Hot air from one head of a compressor has to cross to the other and cool on the way. The two heads carry round fittings with axes 406 mm apart, at equal height. Each has an 18.2 mm hole facing the other fitting, aimed 25° upwards; its wall runs from 17 to 24 mm from the fitting's axis, and the pipe is welded there. After shaping, 57 thin cooling discs with 18.1 mm bores are slid on at 6 mm pitch and hard soldered. Air enters at up to 11 bar and over 200 °C, so the pipe grows while the heads stay put. One pipe a machine, 400 a year.

The holes ask for an 18 mm pipe that leaves both fittings at 25° and so forms an arch. That helps, but only in part: when hot, the pipe bows a little more, yet it still pushes the heads apart. For each 100 °C that it is hotter than they are, it wants to grow by 406 × 0.000012 × 100 = 0.49 mm. Held by its welds, it then pushes with about 2.5 kN, an eighth of a straight pipe's thrust, and the stress beside the welds is some 300 MPa, over S235's yield of 235 MPa. So the pipe may be about 75 °C hotter than the heads, no more. The air is hot enough to take it past that, so both temperatures must be measured on a running machine before the pipe is made in numbers; beyond 75 °C it needs a higher arch, and both fittings need steeper holes to suit.

I join the two straight ends by a single bend of 325 mm radius. It is gentle enough for the discs to slide round, and needs only one bending tool. The pipe is about 396 mm long; the discs take 337 of it and leave some 20 mm beside each fitting for the welding torch. Its ends reach 1 mm past the fitting's inner wall.

S235 tube with 1.5 mm wall bears welding, soldering and, while it stays within those 75 °C of the heads, the heat. Pressure hardly matters: 1.1 × 15 / (2 × 1.5) = 5.5 MPa. After welding and soldering it gets heat-proof paint.

CAD program (CadQuery, mm):

```python
"""Cooling pipe. The origin is midway between the two fittings' axes; x runs from one fitting to the other, and y is up."""

import cadquery as cq
from math import cos, radians, sin, tan

SIDES = (-1, 1)
DECK_Z = 528
PUMP_X, CRANK_H, BANK, BANK_Y = -240, 140, 45, {-1: 6, 1: -20}
CRANK_Z = DECK_Z + CRANK_H
CYLINDER_GASKET = 0.6
HEAD_GASKET = 1
BARREL_TOP = 252
VALVE_PLATE_T = 7.8
PORT_H = 25
PORT_Y = 75
PLATE_H = BARREL_TOP + CYLINDER_GASKET
HEAD_AT = PLATE_H + VALVE_PLATE_T + HEAD_GASKET
RING_T = 2
PIPE_D, PIPE_T, PIPE_RISE, PIPE_R, PIPE_START = 18, 1.5, 25, 325, 16


def polar(r, angle):
    return r * cos(radians(angle)), r * sin(radians(angle))


def bank(side):
    """A cylinder's frame in the crankcase: z along its bore, from the crank's axis."""
    return cq.Location((0, BANK_Y[side], 0), (0, 1, 0), side * BANK)


def in_bank(side, point):
    place = cq.Location((PUMP_X, 0, CRANK_Z)) * bank(side) * cq.Location(point)
    return cq.Vector(*place.toTuple()[0])


BANJO_SEAT = {s: in_bank(s, (0, PORT_Y + RING_T, HEAD_AT + PORT_H)) for s in SIDES}
PIPE_SPAN = BANJO_SEAT[1] - BANJO_SEAT[-1]

half, (dx, dy) = PIPE_SPAN.Length / 2, polar(PIPE_START, PIPE_RISE)
top = half * tan(radians(PIPE_RISE))
bend_x = PIPE_R * sin(radians(PIPE_RISE))
bend_y = top - bend_x * tan(radians(PIPE_RISE))
crown = top - PIPE_R * (1 / cos(radians(PIPE_RISE)) - 1)

path = (
    cq.Workplane("XY")
    .moveTo(dx - half, dy)
    .lineTo(-bend_x, bend_y)
    .threePointArc((0, crown), (bend_x, bend_y))
    .lineTo(half - dx, dy)
)
d = PIPE_D
wall = PIPE_T

result = (
    cq.Workplane(
        cq.Plane(
            origin=(dx - half, dy, 0),
            xDir=(0, 0, 1),
            normal=(*polar(1, PIPE_RISE), 0),
        )
    )
    .circle(d / 2)
    .circle(d / 2 - wall)
    .sweep(path)
)
```
